Behind each large joint of a spraying robot lie its circuit boards. We need a cover for them, 400 a year, that a fitter can take off with a screwdriver.

1. Three posts with M3 threads stand on an 88 mm circle, at 90°, 210° and 330°. Their ends are the datum, z = 0.
2. The joint's drum is 168 mm across. Its shoulder lies at z = -14.5, and a 164.6 mm spigot rises 5.2 mm from that, with a 1.5 mm O-ring in a groove that starts 1.5 mm above the shoulder. Two scallops in the shoulder's edge, at 90° and 270°, 9 mm wide and 2 mm deep, let a blade in under the cover's rim.
3. A soft heat pad, 73 x 8 mm, centred 16.5 mm from the axis, ends at z = 0. The cover must touch it and spread its heat.
4. Cables loop up to z = -2.6 near the middle.
5. Water-based overspray and daily wet wiping outside. People work next to it, so no sharp edges.

The cover has to conduct heat, keep water out and be light, so I choose 1.5 mm 5052 sheet, painted black. It is a plain round dish; at 400 a year spinning over a former makes it without a press die.

The flat top is about 124 mm across and rests on the posts, so it also meets the heat pad. From there a cone falls at about 22° to a skirt 7 mm high, its bend included. The bends have a 4 mm outside radius, kind to hands and easy to wipe.

Spinning alone won't hold the size that an O-ring needs, so the rim is turned afterwards. The skirt's bore is 165 mm, and a 20° lead-in, 1.4 mm long, eases it over the ring. The outer edge is broken by 0.3 mm. The rim stops 0.3 mm above the drum's shoulder, so that the posts, not the rim, set the height. Three 3.4 mm holes take the screws, and a nylon washer under each head keeps water out of them.

CAD program (CadQuery, mm):

```python
"""Large cap."""

import math
import cadquery as cq

EDGE = 0.3  # broken edge
CLEARANCE = {3: 3.4, 4: 4.5, 5: 5.5, 6: 6.6, 8: 9}
POST_ANGLE = 90  # the first of the cap's three posts, which pass the boards in notches
POST_PCD = 88
CAP_T, CAP_BEND = 1.5, 2.5
CAP_D, CAP_HEIGHT, CAP_FLAT = 168, 16, 126
CAP_SKIRT = 7
CAP_SEAM = 0.3
CAP_LEAD, CAP_LEAD_ANGLE = 1.4, 20  # inside each cap's rim: it eases the cap over its O-ring


def revolved(points):
    """A round piece from the (radius, z) points of its half section."""
    return cq.Workplane("XZ").polyline(points).close().revolve(360, (0, 0, 0), (0, 1, 0))


def cap_body(inset):
    """The cap's solid form, inset from the outside; z = 0 on the outside of its top."""
    rise, run = CAP_HEIGHT - CAP_SKIRT - CAP_SEAM, (CAP_D - CAP_FLAT) / 2
    slope = math.atan2(rise, run)
    r = CAP_D / 2 - inset
    z = CAP_SEAM - CAP_HEIGHT
    points = [
        (0, -inset),
        (CAP_FLAT / 2 - inset * math.tan(slope / 2), -inset),
        (r, -rise - inset * math.tan(math.pi / 4 - slope / 2)),
        (r, z),
        (0, z),
    ]
    return revolved(points).edges("%CIRCLE and (not <Z)").fillet(CAP_BEND + CAP_T - inset)


def cap_rim():
    """(radius, z) corners of the cap's rim from inside out: the lead-in, the land and the broken edge."""
    bore, z = CAP_D / 2 - CAP_T, CAP_SEAM - CAP_HEIGHT
    return [
        (bore, z + CAP_LEAD),
        (bore + CAP_LEAD * math.tan(math.radians(CAP_LEAD_ANGLE)), z),
        (CAP_D / 2 - EDGE, z),
        (CAP_D / 2, z + EDGE),
    ]


def make_cap():
    rim = cap_rim()
    waste = revolved([*rim, (CAP_D / 2, -CAP_HEIGHT), (rim[0][0], -CAP_HEIGHT)])
    return (
        cap_body(0)
        .cut(cap_body(CAP_T))
        .cut(waste)
        .faces(">Z")
        .workplane(origin=(0, 0, 0))
        .polarArray(POST_PCD / 2, POST_ANGLE, 360, 3)
        .hole(CLEARANCE[3])
    )


result = make_cap()
```
